Design the side plate for the bent knee of a robot's lifting arm, where the ram's rod is pinned. One goes on each side, two a year.

From the rod pin's centre, x forward and z up:
- Both arm tubes are 30 mm square steel and meet at (25, 44). One comes from behind, rising 13.3 degrees; the other runs on downward at 65.5 degrees.
- An M12 bolt at (0, 0) clamps the pin between the plates. Each plate carries up to 1.6 kN from the ram.
- For handling, a 10 mm lock pin passes at (31, -23). If the ram fires then, it pushes one plate down with 1.8 kN.
- The arm comes to rest 1.8 degrees lower, turning about (-460, -176). There a rubber pad, 14 long and 6 thick with its top at z -49 and its middle at x -9, should be squeezed by about a fifth.

One flat plate can do four jobs here: join the tubes, hold the rod's pin, take the lock pin and land on the rubber. It is laser-cut from 5 mm S235 and welded to the tubes' sides.

The plate laps each tube for 76 mm from the knee. Its ends stop inside the tube's width, so there is a ledge for the weld.

The bolt hole is 12.5 mm and the lock hole 10.5 mm. Both are drilled through the pair in line after welding, because heat would move holes that were cut earlier. Below the lock hole 4.5 mm of plate remains. The 1.8 kN shears it at 1,800 / (2 × 4.5 × 5) = 40 MPa.

The lower edge has a flat foot, 30 mm long before its corners are rounded, at z -36. With the arm lowered it presses about 1.2 mm into the 6 mm pad, so the arm settles on rubber.

The part in build123d (millimetres):

```python
"""Knee gusset. Drawn about the rod pin; it laps both tubes, and its flat foot comes down on a rest pad.

The finished plate lies flat: x is forward, y is up on the robot (the brief's z), and the thickness runs along z.
The places below are the robot's own, from the floor under its axle, with z up; the last line moves them to the rod pin.
"""

import math
from build123d import *

X, Y, Z = Vector(1, 0, 0), Vector(0, 1, 0), Vector(0, 0, 1)
SIDES = (-1, 1)  # right, left
TUBE = 25
HALF = TUBE / 2
GROUND_GAP = 50
BASE_TOP = GROUND_GAP + TUBE
CAGE_HEIGHT = 380
TOP_Z = CAGE_HEIGHT - HALF
TOP_Y = 214.5
TOP_REAR_X = -198
TAIL_STRUT_DROP, TAIL_FOOT_X, TAIL_FOOT_Y = 2, -654, 38
PLATE_R = 3
TAPPED_PLATE = 5  # one diameter of thread for M5
TAIL_TOP = BASE_TOP + TAPPED_PLATE
HINGE_X = -368  # on the tail struts' centre lines
REAR_ARM_L, REAR_ARM_RISE, UPPER_ARM_L, UPPER_ARM_RISE, FOREARM_FALL, WRIST_Z = 216, 41.5, 332.5, 13.3, 65.5, 90
ROD_PIN = Vector(92, 0, 435)
LUG_T = 5
GUSSET_LAP, GUSSET_FOOT_X, GUSSET_FOOT_Z = 76, (74, 104), 399
LOCK_PIN = Vector(123, 0, 412)  # holds the arm as drawn, with its prongs clear of the floor
LOCK_HOLE = 10.5
PIVOT_HOLE = 12.5


def slope(degrees):
    """The unit vector that points forward and rises at that angle."""
    return Vector(math.cos(math.radians(degrees)), 0, math.sin(math.radians(degrees)))


def at(origin, x_dir=X, z_dir=Z):
    return Location(Plane(Vector(origin), x_dir, z_dir))


def left(v, side=-1):
    return Vector(v.X, side * v.Y, v.Z)


class Member:
    """A length of square tube from a to b, between two saw cuts with the normals start and end."""

    def __init__(self, a, b, start=None, end=None, up=Z):
        self.a, self.b = Vector(a), Vector(b)
        self.along = (self.b - self.a).normalized()
        self.up = (up - self.along * up.dot(self.along)).normalized()
        self.across = self.up.cross(self.along)
        self.length = (self.b - self.a).length
        self.place = at(self.a, self.along, self.up)
        self.cuts = [self.local(n or self.along) for n in (start, end)]

    def local(self, normal):
        n = Vector(normal.dot(self.along), normal.dot(self.across), normal.dot(self.up))
        return n if n.X > 0 else -n

    def both(self):
        """Right and left copy of a level tube: the right one is turned over."""
        return [at(left(self.a), left(self.along), -left(self.up)), self.place]

    def both_ends(self):
        """Right and left copy of a tube with parallel cuts: the right one is turned end for end."""
        return [at(left(self.b), -left(self.along), -left(self.up)), self.place]


def mitre(a, b, c):
    return (b - a).normalized() + (c - b).normalized()


TAIL_FOOT, TAIL_HEAD = Vector(TAIL_FOOT_X, TAIL_FOOT_Y, TAIL_TOP), Vector(TOP_REAR_X, TOP_Y, TOP_Z - TAIL_STRUT_DROP)
BACK_UP = left(TAIL_HEAD - TAIL_FOOT, 0).normalized()  # up the robot's sloping back
BACK_OUT = BACK_UP.cross(Y)
TAIL_STRUTS = {s: Member(left(TAIL_FOOT, s), left(TAIL_HEAD, s), Z, X, BACK_OUT) for s in SIDES}
STRUT_HINGE = (HINGE_X - TAIL_FOOT_X) / TAIL_STRUTS[1].along.X  # along a tail strut
HINGE = left(TAIL_FOOT + TAIL_STRUTS[1].along * STRUT_HINGE, 0)
SHOULDER = HINGE + slope(REAR_ARM_RISE) * REAR_ARM_L
KNEE = SHOULDER + slope(UPPER_ARM_RISE) * UPPER_ARM_L
FOREARM_WAY = slope(-FOREARM_FALL)


def on_forearm(z):
    return KNEE + FOREARM_WAY * ((z - KNEE.Z) / FOREARM_WAY.Z)


SHOULDER_CUT, KNEE_CUT = mitre(HINGE, SHOULDER, KNEE), mitre(SHOULDER, KNEE, on_forearm(WRIST_Z))
UPPER_ARM = Member(SHOULDER, KNEE, SHOULDER_CUT, KNEE_CUT)
FOREARM = Member(KNEE, on_forearm(WRIST_Z), KNEE_CUT, Z)
GUSSET_LOCK_HOLE = (LOCK_PIN.X - ROD_PIN.X, LOCK_PIN.Z - ROD_PIN.Z)


def cut_plate(corners, radius, thickness, holes=()):
    """A flat plate with rounded corners; holes are (diameter, places)."""
    with BuildPart() as plate:
        with BuildSketch() as outline:
            Polygon(*corners, align=None)
            if radius:
                fillet(outline.vertices(), radius)
            for d, places in holes:
                with Locations(*places):
                    Circle(d / 2, mode=Mode.SUBTRACT)
        extrude(amount=thickness, dir=Z)
    return plate.part


rear, front = KNEE - UPPER_ARM.along * GUSSET_LAP, KNEE + FOREARM_WAY * GUSSET_LAP
corners = [(GUSSET_FOOT_X[0], GUSSET_FOOT_Z), (GUSSET_FOOT_X[1], GUSSET_FOOT_Z)]
corners += [(p.X, p.Z) for p in (front - FOREARM.up * 12, front + FOREARM.up * 7, KNEE + (FOREARM.up + UPPER_ARM.up) * 6, rear + UPPER_ARM.up * 7, rear - UPPER_ARM.up * 12)]

result = cut_plate([(x - ROD_PIN.X, z - ROD_PIN.Z) for x, z in corners], PLATE_R, LUG_T, [(PIVOT_HOLE, [(0, 0)]), (LOCK_HOLE, [GUSSET_LOCK_HOLE])])
```
